Background: an infrared range sensor looks out through each flank of a robot's painted plastic base. It needs a surround that holds it and looks finished.

Datum: the sensor's axis on the wall's outer face; x along the wall, y up it.
- Wall: 12 mm hole at the datum. The face is flat for only about 46 mm in x; beyond that it curves, at one end outward on a 65 mm radius.
- Sensor: barrel 11.7 diameter, 18 long; front plate 44 × 16 with round ends, to be bonded to the surround 2 mm above the wall.
- No screws may show, and the wall gets no more holes.
- Wiped daily with disinfectant.
- Left and right should be the same piece; 300 a year in all.
- It may stand up to 5 mm off the wall.

A small dished piece at 300 a year does not earn a mould, so it is printed in resin, then painted. Its back overhangs the bonding pad by 6.5 to 13.5 mm, too far to print flat on the plate; it is printed tilted, on supports under the back, and their stubs are sanded off.

- The outline is 58 × 42 with 14 mm corners, longer than the wall's flat. Only a 38 × 22 pad in the middle touches and is bonded; the rest stands 0.6 mm off. At the curved end the wall rises by about 5² / (2 × 65) = 0.2 mm, so the rim does not rock on it.
- The dish's floor lies at 2 mm, where the sensor's plate is bonded, and the rim at 3.5 mm. Sloping sides and a 1.5 mm rounded edge are easy to wipe. The slit behind the rim would not be: it is about 0.6 mm wide and up to 13.5 mm deep, and no cloth reaches into it. So once the pad is bonded, neutral-cure silicone is pressed about 2 mm deep into the slit's mouth all round, and smoothed flush with the rim's outer edge. It is bought in the wall's colour, as silicone takes no paint.
- A 12 mm hole passes the barrel.
- The surround sits 7 mm higher than the sensor's axis. It is symmetrical about its upright middle line, so one shape serves both flanks.

The part in build123d (millimetres):

```python
"""Side bezel. The dished surround of a side sensor. It is bonded by a pad in its middle, and its ends clear the curves of the wall."""

import functools
from build123d import *

MIDDLE = [(0, 0)]
SIDE_EYE_HOLE = 12
SIDE_BEZEL, SIDE_BEZEL_R, SIDE_BEZEL_T, SIDE_BEZEL_RISE, SIDE_BEZEL_FLOOR = (58, 42), 14, 3.5, 7, 2


def oblong(size, r=0, inset=0):
    """The sketch of a rectangle with round corners; a radius of half its width gives round ends."""
    w, h = size[0] - 2 * inset, size[1] - 2 * inset
    with BuildSketch() as sketch:
        if not r:
            Rectangle(w, h)
        elif 2 * r < min(size[:2]):
            RectangleRounded(w, h, r - inset)
        else:
            SlotOverall(max(w, h), min(w, h), rotation=0 if w > h else 90)
    return sketch.face()


def pad(size, z0, z1, at=MIDDLE, r=0, on=Plane.XY, mode=Mode.ADD):
    """Extrudes a rectangle from z0 to z1 at each point of a plane."""
    extrude([on * Pos(x, y, z0) * oblong(size, r) for x, y in at], z1 - z0, on.z_dir, mode=mode)


def boss(d, z0, z1, at=MIDDLE, on=Plane.XY, mode=Mode.ADD):
    """A cylinder from z0 to z1 at each point of a plane."""
    with Locations(*[on.location * Pos(x, y, (z0 + z1) / 2) for x, y in at]):
        Cylinder(d / 2, abs(z1 - z0), mode=mode)


hole = functools.partial(boss, mode=Mode.SUBTRACT)


def edges_on(shape, plane):
    return [e for e in shape.edges() if all(abs(plane.to_local_coords(e @ t).Z) < 1e-3 for t in (0, 0.5, 1))]


def level(z):
    return Plane.XY.offset(z)


at, floor, rim = [(0, SIDE_BEZEL_RISE)], SIDE_BEZEL_FLOOR, SIDE_BEZEL_T
with BuildPart() as part:
    pad(SIDE_BEZEL, 0.6, rim, at, SIDE_BEZEL_R)
    fillet(edges_on(part, level(rim)), 1.5)
    pad([s - 20 for s in SIDE_BEZEL], 0, 0.6, [(0, SIDE_BEZEL_RISE / 2)], 4)  # once it is bonded, the slit round it is sealed with silicone
    loft([Pos(0, SIDE_BEZEL_RISE, z) * oblong(SIDE_BEZEL, SIDE_BEZEL_R, inset) for z, inset in ((floor, 4.5), (rim, 3))], mode=Mode.SUBTRACT)
    hole(SIDE_EYE_HOLE, 0, rim)

result = part.part
```
